A gloved hand turns a small solvent tap through 90°, and this is what it holds.

The tap's plug is PTFE with a round head 12.8 mm across. A 5.9 mm hole goes straight through the head, square to the plug's axis, and your part sits in it without any other fixing. Take the middle of that hole as datum.

With the tap open, the handle points at a glass chamber whose wall is 30 mm from the plug's axis at this height. At least 8 mm must stay free there for a gloved finger. Opening takes up to 0.3 N m, and fingertip force should stay below 15 N.

Hexane, acetone and ethanol drip on it, and it should be easy to see against clear glass. 1,800 a year.

A plain cross rod is enough, since the hole already holds it at the middle. I turn it from red acetal, which machines cleanly, bears the solvents and stands out against glass.

At 44 mm long it ends 22 mm from the axis and keeps the finger gap at the chamber. Fingertips 4 mm from each end are 36 mm apart, so 0.3 N m takes 8.3 N at each.

The middle 14 mm is 6 mm thick, just longer than the head is wide, and is pressed into the 5.9 mm hole. From there both sides taper to rounded tips of 4 mm. Either end therefore enters the hole easily, and the rod tightens only over the last part of its way. PTFE creeps, so the grip will ease with time; the symmetrical rod can then be pushed back to the middle.

The part in build123d (millimetres):

```python
"""Tap handle."""

from math import acos, hypot, sin, tan
from build123d import *

HANDLE_L = 44
HANDLE_D = 6
HANDLE_TIP = 4


def rounded(points):
    """Turns each corner (u, v, radius) into a line and an arc (u, v, u on the way, v on the way)."""
    out = []
    for i, p in enumerate(points):
        if len(p) != 3:
            out.append(p)
            continue
        at = Vector(p[:2])
        a, b = ((Vector(points[k % len(points)][:2]) - at).normalized() for k in (i - 1, i + 1))
        half = acos(a.dot(b)) / 2
        start, end, mid = at + a * (p[2] / tan(half)), at + b * (p[2] / tan(half)), at + (a + b).normalized() * (p[2] / sin(half) - p[2])
        out += [(start.X, start.Y), (end.X, end.Y, mid.X, mid.Y)]
    return out


def outline(points, plane=Plane.XZ):
    """The face inside a closed row of points, corners and arcs."""
    points = rounded(points)
    edges = [Edge.make_three_point_arc(a[:2], b[2:], b[:2]) if len(b) == 4 else Edge.make_line(a[:2], b)
             for a, b in zip(points, points[1:] + points[:1]) if hypot(a[0] - b[0], a[1] - b[1]) > 1e-6]
    return plane * Face(Wire(edges))


def turned(profile, mode=Mode.ADD):
    """Revolves a profile of (r, z), closed along the axis."""
    return revolve(outline([(0, profile[0][1]), *profile, (0, profile[-1][1])]), Axis.Z, mode=mode)


HANDLE_PROFILE = [(0, -HANDLE_L / 2), (HANDLE_TIP / 2, -HANDLE_L / 2, 0.8), (HANDLE_D / 2, -7), (HANDLE_D / 2, 7), (HANDLE_TIP / 2, HANDLE_L / 2, 0.8), (0, HANDLE_L / 2)]

with BuildPart() as part:
    turned(HANDLE_PROFILE)

result = part.part
```
